- Closes the top of a powered ankle's housing under the prosthetic pylon, and steadies the upper end of its ball screw.
- Zero is the screw's axis; x points to the heel.
- Housing below: flat top from x -25 to 24 and y ±24, with 3 mm dowels at (0, ±20.7). It is open for pulley and belt from x -22 to the rear edge, 27 mm wide, and 35 mm beside the pulley.
- Pylon adapter above: domed titanium, 48 mm square, clamped by four M6 screws on a 36 mm square that go on into the housing. Its underside is hollowed over the bearing, 20 mm across and 3 mm deep.
- The screw ends in a 6 x 13 x 5 ball bearing that starts at the housing's top. It takes side load from a belt, but no thrust.
- A drive pulley turns 1.7 mm below the plate.
- The pylon brings 1350 N and 130 N m each stride.
- A motor plate slides up to the rear edge.
- Dry, indoor. Make 5 a year.

This plate lies clamped between the adapter and the housing's rim, and the M6 screws go through it into the housing. Over the housing's opening it bends along with the adapter. With 130 N m across a 36 mm pattern, each screw of a pair sees 130 / 0.036 / 2 = 1.8 kN.

For the bending I put the 1350 N and the pressed side's 3.6 kN on the front half, about 9 mm inside the opening's edges: 4.95 kN / 2 x 9 mm = 22 N m. The adapter is about 7 mm thick there and four times as stiff (110 x 7³ against 72 x 5³), which leaves the plate about a fifth, 4.3 N m. Beside the bearing's seat it has 18.5 x 5² / 6 = 77 mm³, so it sees 56 MPa, against a fatigue strength of about 160 MPa.

The thickness follows the bearing. At 5 mm the ring sits in its full width and nothing stands above or below, where the pulley has only 1.7 mm. The seat is 12.99 mm for a light press, and goes right through because the bearing takes no thrust.

The outline is 49 x 48 mm, flush with the housing. Two 3.02 mm holes slip over the dowels, which put the bearing on the screw's axis. The 6.6 mm screw holes couldn't do that. I mill it from 7075-T6, with seat and dowel holes bored in one clamping.

The part in OpenSCAD (millimetres):

```openscad
// Top plate.

$fn = 96;

N7 = 0.01;
CLEAR_6 = 6.6;
FOUR_HOLE = 36;
END_BEARING = [6, 13, 5];
SHELL_FRONT = -25;
SHELL_REAR = 24;
SHELL_Y = 24;
TOP_T = 5;
TOP_DOWELS = [[0, -20.7], [0, 20.7]];
CORNER_R = 1;
LEAD_IN = 0.3;
eps = 0.01;

module drilled(d, depth) {
    translate([0, 0, -eps])
        cylinder(d = d, h = depth + 2 * eps);
}

// A bore with a lead-in.
module seat(d, depth, lead_in = LEAD_IN) {
    rotate_extrude()
        polygon([
            [0, -eps],
            [d / 2 + lead_in + eps, -eps],
            [d / 2, lead_in],
            [d / 2, depth + eps],
            [0, depth + eps]
        ]);
}

difference() {
    translate([(SHELL_FRONT + SHELL_REAR) / 2, 0, 0])
        linear_extrude(TOP_T)
            offset(r = CORNER_R)
                square([SHELL_REAR - SHELL_FRONT - 2 * CORNER_R, 2 * SHELL_Y - 2 * CORNER_R], center = true);

    for (a = [-1, 1], b = [-1, 1])
        translate([a * FOUR_HOLE / 2, b * FOUR_HOLE / 2, 0])
            drilled(CLEAR_6, TOP_T);

    seat(END_BEARING[1] - N7, TOP_T);

    for (p = TOP_DOWELS)
        translate(p)
            seat(3 + 0.02, TOP_T);
}
```
